Inside a copper socket tube, this part passes 150 A from a sliding 6 mm pin to the tube's wall, at up to 100 °C. Measured down from the tube's mouth, its room is a 6.9 mm bore, 10.65 mm deep, ending on a ledge with a 6.1 mm hole; a lip with a 6.2 mm opening closes the mouth. A 5.9 mm plastic tip enters ahead of the pin, whose metal stops 7.5 mm down, and 100,000 sockets are built a year.

Many light contacts share the current better than a few heavy ones, so the part is a cage of 18 leaves at 8.3 A each. Beryllium copper keeps its spring force at 100 °C; gold plating keeps its surface clean.

Each leaf is 0.85 mm wide and 0.25 thick, slanted round the bore, and folded to a round crown. The crowns stand about 0.2 mm inside the pin's surface, so the pin presses every leaf outward. They sit 5.65 mm below the mouth, which the pin's metal passes by about 1.9 mm. Current runs from each crown to both ends, through 18 × 0.85 × 0.25 × 2 = 7.7 mm².

The strip is slotted, folded and closed into a band with an open seam, 0.04 mm over the bore, so it springs into place. The other end is parted into single feet, which can shift as the leaves flatten. At 10.55 mm long, the cage has 0.1 mm of play.

CAD program (build123d, mm):

```python
"""Contact spring. A cage of slanted leaves. Each stands on the tube at both ends, and is folded to a round crown that bears on the pin at the waist.
The waist is z = 0, 5.65 mm below the tube's mouth. z rises toward the mouth, and the band is at that end."""

from math import cos, radians
from build123d import *

PRESS = 0.04  # interference in metal
ON_BASE = (Align.CENTER, Align.CENTER, Align.MIN)
TUBE_BORE = 6.9
LEAVES, LEAF_W, LEAF_TURN, CAGE_BAND, CAGE_T, SEAM = 18, 0.85, 18, 1.2, 0.25, 0.25
LEAF_L, LEAF_ROOT, CROWN_R, CROWN_BEND = 8, 0.35, 2.9, 0.5
LEAF_FOOT = 1  # the far band is parted into a foot for each leaf
FACET_CORE = 2.6  # the band's corners are bent round a polygon of this inner radius
FACET_R = (TUBE_BORE + PRESS) / 2 - FACET_CORE / cos(radians(180 / LEAVES))
BAND_R = FACET_CORE + FACET_R - CAGE_T / 2
BAND_Z = LEAF_L / 2 + LEAF_ROOT

root = Rot(Z=LEAF_TURN) * Pos(BAND_R, 0, LEAF_L / 2)
facing = (root.position - Vector(CROWN_R, 0, 0)).cross(root.y_axis.direction)
across = Plane((CROWN_R, 0, 0), x_dir=(1, 0, 0), z_dir=(0, -facing.Z, facing.Y))
wing, y = across.to_local_coords(root.position) * 3, root.position.Y
half = LEAF_W / 2 * cos(radians(LEAF_TURN))
with BuildPart() as leaf:
    with BuildSketch(across):
        with BuildLine():
            FilletPolyline((wing.X, wing.Y), (0, 0), (wing.X, -wing.Y), radius=CROWN_BEND + CAGE_T / 2)
            offset(amount=CAGE_T / 2)
        make_face()
    extrude(amount=LEAF_L, both=True)
    with BuildSketch(Plane.YZ):
        Polygon((y + half, LEAF_L / 2), (y - half, LEAF_L / 2), (-y - half, -LEAF_L / 2), (half - y, -LEAF_L / 2), align=None)
    extrude(amount=TUBE_BORE, mode=Mode.INTERSECT)
    with Locations(root, Rot(X=180) * root):
        Box(CAGE_T, LEAF_W, LEAF_FOOT, align=ON_BASE)
with BuildPart() as cage:
    with BuildSketch(Plane.XY.offset(BAND_Z)):
        RegularPolygon(FACET_CORE, LEAVES, major_radius=False, rotation=180 / LEAVES)
        offset(amount=FACET_R)
        offset(amount=-CAGE_T, mode=Mode.SUBTRACT)
        with PolarLocations(TUBE_BORE / 2, 1, 180 / LEAVES):
            Rectangle(1, SEAM, mode=Mode.SUBTRACT)
    extrude(amount=CAGE_BAND)
    with PolarLocations(0, LEAVES, -LEAF_TURN):
        add(leaf.part)

result = cage.part
```
